A holding brake squeezes this disc between two flat steel plates with 590 N, and it must hold a motor shaft at 13.7 N m. The plates have a 57 mm bore and a 112 mm outside diameter. The disc turns with a steel hub, a hexagon 48 mm across flats with corners rounded to 54 mm, and must slide along it by 0.15 mm when the brake opens. Four 7 mm pillars stand around it on a 104 mm circle. At assembly the brake is held open with 24 V, and the disc, already caged by the pillars, is pushed blind over a 47 mm bearing and then onto the hub, which has a 2 mm lead-in and is turned until the hexagons meet. It works dry and warm inside the motor. Make 10,000 a year.

The torque wants friction and radius. The disc is 96.2 mm across, which leaves 0.4 mm to the pillars. Only the ring outside 72 mm bears; the inner part of each face is 0.3 mm lower. That puts the mean radius at 42 mm, and 590 × 2 × 0.042 × 0.28 = 13.9 N m. A phenolic lining with a friction of 0.4 therefore has wear and dirt in hand.

The disc is hot-pressed, then faced on both sides to 5 mm. The hexagon is pressed small and milled without draft, since a tapered hole would bear on one edge only. It has 0.15 mm of play across flats: enough to slide, at the price of about 0.4° of rocking each way. Chamfers of 0.8 mm on both sides, with the pillars' 0.4 mm cage, let the freed disc find the turning hub unseen.

The part in build123d (millimetres):

```python
"""Friction disc."""

from functools import cache
from math import cos, pi, radians, tan
from build123d import *

STOCK = 0.5  # the hexagon is pressed this much under the hub's size across flats, and then milled
DRAFT_OUT = 1
DISC_T = 5
SPACER_D = 7
SPACER_PCD = 104
DISC_FLOAT = 0.4  # the spacers cage the loose disc within the lead-in of its hexagon
DISC_D, LINING_BORE, LINING_RELIEF = SPACER_PCD - SPACER_D - 2 * DISC_FLOAT, 72, 0.3
HEX_AF = 48
HEX_CORNERS = 54
HEX_PLAY = 0.15
HEX_CHAMFER = 0.8


def lean(depth, angle):
    """How far a drafted wall leans over its depth."""
    return depth * tan(radians(angle))


def outline(points, plane=Plane.XY):
    """A polygon; a third figure rounds that corner."""
    with BuildSketch(plane) as sketch:
        Polygon(*[p[:2] for p in points], align=None)
        for p in points:
            if len(p) > 2:
                fillet(sketch.vertices().sort_by_distance((p[0], p[1], 0))[0], p[2])
    return sketch.sketch


def section(points):
    """A half section of (radius, height), to be revolved."""
    return outline(points, Plane.XZ)


HEX_CORNER_R = (HEX_AF / cos(pi / 6) - HEX_CORNERS) / 2 / (1 / cos(pi / 6) - 1)


def hexagon(play=0.0, z=0.0):
    with BuildSketch(Plane.XY.offset(z)) as sketch:
        RegularPolygon((HEX_AF + play) / 2, 6, major_radius=False)
        fillet(sketch.vertices(), HEX_CORNER_R + play / 2)
    return sketch.sketch


@cache
def friction_disc_moulding(stock):
    # Only the outer ring of each face bears; the hexagon is pressed small and milled to size without draft
    land, outside = LINING_BORE / 2, DISC_D / 2
    with BuildPart() as disc:
        revolve(section([(0, LINING_RELIEF), (land - LINING_RELIEF, LINING_RELIEF), (land + stock, -stock), (outside + lean(stock, DRAFT_OUT), -stock),
                         (outside - lean(DISC_T + stock, DRAFT_OUT), DISC_T + stock), (land + stock, DISC_T + stock), (land - LINING_RELIEF, DISC_T - LINING_RELIEF), (0, DISC_T - LINING_RELIEF)]))
        extrude(hexagon(-STOCK, DISC_T), -DISC_T, taper=DRAFT_OUT, mode=Mode.SUBTRACT)
    return disc.part


wide, low, high = HEX_PLAY + 2 * HEX_CHAMFER, LINING_RELIEF, DISC_T - LINING_RELIEF
with BuildPart() as disc:
    add(friction_disc_moulding(0))
    loft([hexagon(wide, low), hexagon(HEX_PLAY, low + HEX_CHAMFER), hexagon(HEX_PLAY, high - HEX_CHAMFER), hexagon(wide, high)], ruled=True, mode=Mode.SUBTRACT)

result = disc.part
```
